One of these closes each end of a magnet rotor, sets the angle of the magnets next to it and stops them creeping round. About the shaft's axis and the plate's face against the magnets, it sits on a 52.05 mm shaft seat, where a 4 mm dowel stands 2.5 mm out, 4 mm from that face. Six magnets lie on a steel ring of 82 mm, which ends level with them, between 41 and 56 mm radius with parallel gaps of 6.2 mm; a glass band is wound over magnets and plates at 112 mm. The dowels at both ends are in line, but the two magnet rows must stand 5° apart. The plate must not carry flux between poles, turns at 2,000 rpm and may run 80 K hotter than when fitted. The need is 600 a year.

Flux must not cross from pole to pole through the plate, so it is aluminium, 6061-T6. It is turned with a raised rim, which the mill cuts down to six lugs.

- The lugs are 6 mm wide and 3 mm high, with 0.1 mm of play on each side in the magnets' gaps.
- The bore is 51.96 mm, 0.09 mm tight on the seat. At 80 K hotter, aluminium on steel gives up 52 × 11e-6 × 80 = 0.05 mm, so 0.04 mm remains.
- A 4.1 mm notch through the bore slides over the dowel. It stands 2.5° from a lug. Turned over for the other end, the same plate stands 2.5° the other way, which sets the rows 5° apart with one part.
- The disc is 8 mm thick, which puts the dowel at its middle, and 112 mm across, flush with the magnets for the band.

The model, in CadQuery:

```python
"""Rotor end plate. Its lugs stand between the magnets: they set the poles, and keep them from creeping round.

z = 0 is the face away from the magnets; the face against them is z = 8.
"""

import cadquery as cq

LEAD = 0.5  # lead-in chamfer of seats and spigots
POLES = 6
SKEW = 5
RING_D = 82
RING_BORE = 52
ROTOR_D = 112
END_PLATE_T, END_LUG = 8, (6, 3)
END_BORE = RING_BORE - 0.04  # the aluminium plates are 0.09 tight, of which 0.04 is left 80 K hotter
PIN_PROUD = 2.5
PIN_NOTCH = 4.1


def up(z):
    return cq.Workplane("XY").workplane(offset=z)


def section(points):
    """Half the section of a round piece, as (radius, z)."""
    return cq.Workplane("XZ").polyline(points).close()


END_LUG_BORE = RING_D + 1


def pin_notch():
    """In the end plate's bore, half the skew from a lug: the plate that is turned over then stands the whole skew from the other."""
    return (
        cq.Workplane("XY")
        .transformed(rotate=(0, 0, SKEW / 2))
        .center(RING_BORE / 2 - PIN_PROUD, 0)
        .slot2D(4 * PIN_PROUD + PIN_NOTCH, PIN_NOTCH)
    )


plate = section([(END_BORE / 2 + LEAD, 0), (ROTOR_D / 2 - LEAD, 0), (ROTOR_D / 2, LEAD), (ROTOR_D / 2, END_PLATE_T), (END_BORE / 2 + LEAD, END_PLATE_T),
                 (END_BORE / 2, END_PLATE_T - LEAD), (END_BORE / 2, LEAD)]).revolve(360, (0, 0, 0), (0, 1, 0))

lugs = (
    up(END_PLATE_T)
    .polarArray(ROTOR_D / 2, 0, 360, POLES)
    .rect(ROTOR_D / 2, END_LUG[0])
    .extrude(END_LUG[1])
    .intersect(up(END_PLATE_T).circle(ROTOR_D / 2).circle(END_LUG_BORE / 2).extrude(END_LUG[1]))
)

result = plate.union(lugs).cut(pin_notch().extrude(END_PLATE_T))
```
